A mains circuit board hangs over the earthed metal floor of a small controller, with trimmed lead ends underneath. Design the insulation that lies on the floor below it.

Take the centre of the floor's upper face as datum, y forward. The floor is flat over x ±34.3 and y ±34.2 mm. The board covers x ±28 and y −32.8 to 28.2, with two tongues reaching y 32.5; its copper stops short of its edges. Its underside is 4.8 mm above the floor, and its screw heads come down to 2.4 mm. A second, upright board ends 1.8 mm above the floor near the front.

Nothing rubs or loads the piece, but it must stay in place if the case is dropped, and must not feed a fire. Dry rooms, about 50 °C inside. We need 2,000 a year.

Flame-retardant polycarbonate film, rated V0, insulates and won't feed a fire, and 50 °C doesn't trouble it. It comes with an adhesive back, which holds it down over its whole area without holes or fasteners in the insulation.

At 0.5 mm thick it leaves 1.9 mm under the screw heads and 1.3 mm under the upright board, so neither touches it.

The outline is a plain rectangle, 56 × 66 mm. It matches the board's width and runs just past its rear edge and the tips of its tongues. On the flat floor that leaves 1.2 mm at each end, so the film doesn't ride up on a bend. Being symmetrical, it can be stuck down with either end to the front.

A steel-rule die cuts it in one stroke. The 1.5 mm corner radii suit the bent rule, and round corners peel less than sharp ones.

The model, in OpenSCAD:

```openscad
// Barrier.

$fn = 96;

BARRIER_T = 0.5;
BOARD_W = 56;
POWER_REAR = -33;
CORNER_R = 1.5;

linear_extrude(BARRIER_T)
    offset(r = CORNER_R)
        offset(delta = -CORNER_R)
            square([BOARD_W, -2 * POWER_REAR], center = true);
```
